The tone arm of a turntable swings about an upright shaft and tilts between two pivots. This frame joins the two. The datum is the point where both axes cross.

- Arm hub: round, 25 mm across, from 13 mm in front to 14 mm behind, free to tilt 2 degrees down and 15 up. Its front 6 mm is rounded down to 21.5 mm across. From 5 mm behind, its underside is cut away, and what is screwed on there reaches 10 mm below the hub's axis up to 14 mm behind, and 19 mm further back.
- Pivots: M5 screws from both sides, in line, adjustable; they press on bearing rings 11.5 mm either side.
- Shaft: a shoulder 20 mm below, then 8.03 mm across and 5.5 mm long. The arm's wires come up through it.
- A fixed 5 mm pin, with its top 15 mm below, ends the swing by touching the front face 7 mm ahead of the axis and 18 mm to one side, with up to 129 N.
- A magnet 8 x 2 mm, flush in the right side 21 mm out, 12.5 mm below.
- A fixed block starts 24 mm from the shaft's axis, up to 16 mm below the datum.
- 300 a year.

Both pivots must stay in line under a knock, so I close the frame over the top instead of leaving two free prongs. It is milled from aluminium plate, 14 mm thick, which puts the front face where the stop pin needs it.

The window is 30 mm wide and leaves 2.5 mm on either side of the hub. The legs are 6 mm thick, and each carries its M5 thread over that length. Both threads are cut through in one jig, so they line up.

The sill is 5.5 mm thick, the full length of the shaft's end, which is pressed into an 8 mm bore. It lies 2 mm under the hub. The wires pass straight up into the window.

The outside is 42 mm wide, so its corners turn on a radius of 22.1 mm and clear the block at 24. Above the pivots the frame slopes in to a 12 mm ridge. The window's corners have a 3.5 mm radius that a cutter can leave.

A recess 8.1 mm wide and 2 mm deep takes the magnet.

The part in CadQuery (millimetres):

```python
"""Yoke."""

import cadquery as cq

YOKE_W, YOKE_T, YOKE_DROP, YOKE_RISE, YOKE_EAVE, YOKE_RIDGE, YOKE_LEG, YOKE_SILL = 42, 14, 20, 19, 7, 12, 6, 5.5
PIVOT_THREAD = 5
YOKE_MAGNET_DROP = 12.5
MAGNET = (8, 2)

w, leg = YOKE_W / 2, YOKE_W / 2 - YOKE_LEG
frame = (
    cq.Workplane("XZ")
    .polyline([(-w, -YOKE_DROP), (w, -YOKE_DROP), (w, YOKE_EAVE), (YOKE_RIDGE / 2, YOKE_RISE), (-YOKE_RIDGE / 2, YOKE_RISE), (-w, YOKE_EAVE)])
    .close()
    .extrude(YOKE_T / 2, both=True)
    .edges("|Y and (not <Z)")
    .fillet(3.5)
)

sill = YOKE_SILL - YOKE_DROP
window = (
    cq.Workplane("XZ")
    .polyline([(-leg, sill), (leg, sill), (leg, YOKE_EAVE - 1), (4, YOKE_RISE - 4), (-4, YOKE_RISE - 4), (-leg, YOKE_EAVE - 1)])
    .close()
    .extrude(YOKE_T / 2, both=True)
    .edges("|Y")
    .fillet(3.5)
)

bore = cq.Workplane("XY", origin=(0, 0, -YOKE_DROP)).circle(8 / 2).extrude(YOKE_DROP)
magnet = (
    cq.Workplane("YZ", origin=(w - MAGNET[1], 0, -YOKE_MAGNET_DROP))
    .circle((MAGNET[0] + 0.1) / 2)
    .extrude(MAGNET[1])
)
pivot = cq.Workplane("YZ").circle(PIVOT_THREAD / 2).extrude(w, both=True)

result = frame.cut(window).cut(bore).cut(magnet).cut(pivot)
```
